A hydraulic cylinder that moves a truck's mast is anchored at the tail between two equal lugs, with a clear gap of 22 mm for its rod end. Its 25 mm pin lies crosswise, 135 mm above the floor and 35 mm ahead of the tail wall's inner face; a deck plate has its underside at 225 mm. An M6 screw, 22 mm from the pin's centre, holds the pin's flange. The cylinder pushes rearward with up to 22.6 kN and pulls forward with 11.5 kN, shared by both lugs. 200 lugs are needed a year, and the tail wall's lower edge is 100 mm above the floor.

Each lug takes 11.3 kN in push and 5.8 kN in pull. It is a flat piece of 10 mm S355, laser-cut, with the pin's hole reamed to 25 mm. The pin's pressure is 11,300 / (25 × 10) = 45 MPa.

Two of its edges are welded. The rear edge, 120 mm tall, stands against the tail wall, and the top edge, 86 mm long, lies under the deck plate. The push goes straight into the wall, and the deck plate keeps the lug from tearing off when the cylinder pulls.

About 15 mm of steel remains in front of and below the hole, where a pull would tear it out. Shear there is 5,800 / (2 × 15 × 10) = 19 MPa. The lower front corner has a 25 mm radius that follows the hole. The screw's hole lies behind the pin, toward the wall. The lug ends 5 mm above the tail wall's lower edge.

The part in FreeCAD (millimetres):

```python
"""Reach lug."""

import FreeCAD as App
import Part
from FreeCAD import Vector

SKIRT_T = 10
SKIRT_REAR = 1782
TAIL_TOP = 245
PIN_D = 25
PIN_FLAG = 22
REACH_PINS_X = (520, SKIRT_REAR - SKIRT_T - 35)
REACH_Z = 135
CLEVIS_T = 10
RIGHT = Vector(0, 1, 0)


def make_reach_lug():
    """Between the tail wall (skirt) and the deck plate (tail); the reach cylinder hangs on two.
    x runs to the rear, and the tail wall's inner face lies at x = 1772; z runs up from the floor; y = 0 is the lug's own middle."""
    x, pin = SKIRT_REAR - SKIRT_T, REACH_PINS_X[1]
    y = -CLEVIS_T / 2
    points = [(x, REACH_Z - 30), (x, TAIL_TOP - 20), (pin - 51, TAIL_TOP - 20), (pin - 28, REACH_Z + 35), (pin - 28, REACH_Z - 26)]
    outline = Part.makePolygon([Vector(u, y, v) for u, v in points + points[:1]])
    lug = Part.Face(outline).extrude(RIGHT * CLEVIS_T)

    corner = Vector(pin - 28, 0, REACH_Z - 26)
    lug = lug.makeFillet(25, [e for e in lug.Edges if e.CenterOfMass.distanceToPoint(corner) < 0.01])

    pin_hole = Part.makeCylinder(PIN_D / 2, CLEVIS_T + 2, Vector(pin, y - 1, REACH_Z), RIGHT)
    flag_hole = Part.makeCylinder(6 / 2, CLEVIS_T + 2, Vector(pin + PIN_FLAG, y - 1, REACH_Z), RIGHT)
    return lug.cut(pin_hole).cut(flag_hole)


result = make_reach_lug()
Part.show(result)
```
